We need the cover over the electronics in the drone's nose, 2,000 a year. Datum: x runs aft from the tank's centre, z up from the ground.

- It closes on a housing with flanks at y = ±130 and its back at x = -86. The cover's edge follows (x, z) = (-360, 516), (-181, 433), (-96, 440). The housing's rim lies 2 mm lower and carries a 3 mm sponge strip.
- Housing bosses for 2.9 mm thread-forming screws end at (-292, ±42, 488), (-216, ±103, 456) and (-97, ±46, 447).
- A satellite receiver, 44 mm across, hangs inside between z = 528 and 543. Its ears, 3 mm thick at its lower end, take two 2.9 mm screws from below at x = -180, y = ±28.
- The tank's front slopes from (-82, 450) to (-157, 566); stay clear of it. Folded blades pass at |y| = 140.

Expect full sun, spray mist and fertiliser. The cover comes off for service.

Sun and chemicals settle the material: white ASA, which weathers well and keeps the electronics cooler. At this size and number it is injection moulded as a 2 mm shell of flat facets, with inside edges rounded by 1 mm.

The open edge follows the housing's rim, so it squeezes the 3 mm strip to 2 mm along the flanks and the back, and to 1.8 mm where the edge climbs toward the nose. Each of the six screws sits in a sunk well, whose floor lands on the housing's boss. That fixes the squeeze, however hard the screw is driven. But the wells hold spray, and their 3.2 mm holes lie inside the strip: past a bare screw head, water would creep to the electronics. So each screw gets an EPDM rubber washer under its head, 3 mm in the bore, 6 mm outside and 1 mm thick, which fits the 6.6 mm well. A screw 9.5 mm long still goes 6.5 mm into its boss. The rear facet slopes with the tank and stays about 3 mm off it at the foot.

Two bosses grow down from the roof to z = 531, where the receiver's ears meet them, with 2.4 mm pilot holes.

A gate scar on the edge would spoil the seal. I put the gate on a tab 24 mm wide that stands 1.5 mm out at the back, hidden under the tank.

CAD program (build123d, mm):

```python
"""Canopy."""

import math
from build123d import *

CUT, COMMON = Mode.SUBTRACT, Mode.INTERSECT
SIDES = (1, -1)
DRAFT, DEEP_DRAFT = 1.0, 0.6  # degrees; the second on tall walls and in seats
PILOT = {2.9: 2.3}  # hole for thread-forming screws
CLEAR = {2.9: 3.2, 3: 3.4, 4: 4.5}
COVER_WALL = 2
GATE_TAB = (24, 1.5)  # width and reach; at the back of the canopy, it keeps the gate's scar off the seal
FLANK = 130
FRONT_BACK = -86
RIM = [(-360, 516), (-181, 433), (-96, 440), (-40, 440)]  # the line on which the canopy sits
CANOPY_SCREWS = [(-292, 42, 488), (-216, 103, 456), (-97, 46, 447)]  # x, y, height of the seat; the last pair lies under the tank
SATELLITE_AT, SATELLITE_EAR, SATELLITE_SCREWS = (-180, 0, 528), 3, [(0, -28), (0, 28)]  # its compass hangs under the top of the canopy, far from the battery leads


def slope(degrees):
    return math.tan(math.radians(degrees))


def mirrored(points):
    """Each point, and its twin across y = 0."""
    return [(p[0], side * p[1], *p[2:]) for p in points for side in SIDES]


def level(z, way=1):
    return Plane((0, 0, z), x_dir=(1, 0, 0), z_dir=(0, 0, way))


def pad(outline, plane, height, draft=0, radius=0, both=False, mode=Mode.ADD):
    """Feature: a polygon, extruded from a plane."""
    anticlockwise = sum(a[0] * b[1] - a[1] * b[0] for a, b in zip(outline, outline[1:] + outline[:1])) > 0
    with BuildSketch(plane) as sketch:
        Polygon(*(outline if anticlockwise else outline[::-1]), align=None)
        if radius:
            fillet(sketch.vertices(), radius)
    return extrude(sketch.sketch, abs(height), dir=plane.z_dir * math.copysign(1, height), taper=draft, both=both, mode=mode)


def between(x0, x1, y0, y1):
    return [(x0, y0), (x1, y0), (x1, y1), (x0, y1)]


def pegs(places, way, d, length, draft=0, mode=Mode.ADD):
    """Feature: round bosses or holes that run from each place along way, and narrow by the draft."""
    with Locations(*[Plane(at, z_dir=way).location for at in places]):
        if draft:
            return Cone(d / 2, d / 2 - length * slope(draft), length, align=(Align.CENTER, Align.CENTER, Align.MIN), mode=mode)
        return Cylinder(d / 2, length, align=(Align.CENTER, Align.CENTER, Align.MIN), mode=mode)


def faceted(facets, inset=0, rim=None, radius=0):
    """A convex body, symmetric about y = 0, whose flat faces each pass through three corners.
    inset moves the faces inward; with rim, upright ones also get draft below that height; radius rounds the edges."""
    corners = [Vector(p) for facet in facets for p in facet]
    middle = sum((Vector(p.X, 0, p.Z) for p in corners), Vector()) / len(corners)
    body = Solid.make_box(1200, 1200, 1200, Plane(middle - Vector(600, 600, 600)))
    for facet in facets:
        for side in SIDES:
            a, b, c = (Vector(x, side * y, z) for x, y, z in facet)
            out = (b - a).cross(c - a).normalized()
            out = out if out.dot(a - middle) > 0 else -out
            if rim and abs(out.Z) < 1e-6:
                a, out = Vector(a.X, a.Y, rim), (out - Vector(0, 0, slope(DEEP_DRAFT))).normalized()
            if side > 0 or abs(out.Y) > 1e-6:
                body = body.split(Plane(a - out * (inset + radius), z_dir=out), Keep.BOTTOM)
    return body.offset_3d([], radius, kind=Kind.ARC) if radius else body


CANOPY_FACETS = [
    [(-315, 0, 497), (-163, 0, 563), (-154, 85, 551)],  # roof
    [(-315.5, 0, 491), (-288.5, 82, 479), (-309.5, 0, 503)],  # brow
    [(-289, 80, 483), (-154, 85, 551), (-181, 130, 433)],  # side
    [(-154, 85, 551), (-181, 130, 433), (-88, 131, 453)],  # rear of the side
    [(-88, 0, 454), (-88, 50, 454), (-154, 0, 552)],  # slope under the tank
    [(FRONT_BACK, 0, 438), (FRONT_BACK, 50, 438), (FRONT_BACK - 1, 0, 460)],  # back
    [(-100, FLANK, 433), (-150, FLANK, 433), (-100, FLANK - 1, 463)],  # skirt
    [(-100, 0, 420), (-200, 0, 420), (-100, 50, 420)]]


def above_rim(lift=0, way=1, mode=Mode.PRIVATE):
    """All that lies above the canopy's seat, or below it."""
    return pad([*[(x, z + lift) for x, z in RIM], (RIM[-1][0], 450 + way * 200), (RIM[0][0], 450 + way * 200)], Plane.XZ, 200, both=True, mode=mode)


def pilots(places, way, depth, screw=2.9):
    """Feature: blind holes for thread-forming screws."""
    pegs(places, way, PILOT[screw] + 0.1, depth, 0.5, CUT)


def screw_wells(seats, within):
    """Feature: a sunk seat for each screw of a cover."""
    for x, y, z in seats:
        add(Solid.make_cone(5, 5.7, 40, Plane((x, y, z))) & within)
        pegs([(x, y, z + COVER_WALL)], (0, 0, 1), 6.6, 50, -DRAFT, CUT)  # takes the head, and under it a rubber washer 3 x 6 x 1 that keeps spray out of the hole
        pegs([(x, y, z)], (0, 0, 1), CLEAR[2.9], COVER_WALL, mode=CUT)


with BuildPart() as canopy:
    add(faceted(CANOPY_FACETS))
    pad(between(FRONT_BACK - 1, FRONT_BACK + GATE_TAB[1], -GATE_TAB[0] / 2, GATE_TAB[0] / 2), level(RIM[-1][1]), COVER_WALL, DRAFT)
    add(faceted(CANOPY_FACETS, COVER_WALL, radius=COVER_WALL / 2), mode=CUT)
    screw_wells(mirrored(CANOPY_SCREWS), faceted(CANOPY_FACETS, COVER_WALL / 2))
    bosses = [Vector(SATELLITE_AT) + (x, y, SATELLITE_EAR) for x, y in SATELLITE_SCREWS]
    with BuildPart():  # for the satellite receiver
        pegs(bosses, (0, 0, 1), 5.8, 30, -0.5)
        add(faceted(CANOPY_FACETS, COVER_WALL / 2), mode=COMMON)
    pilots(bosses, (0, 0, 1), 17.5)
    above_rim(mode=COMMON)

result = canopy.part
```
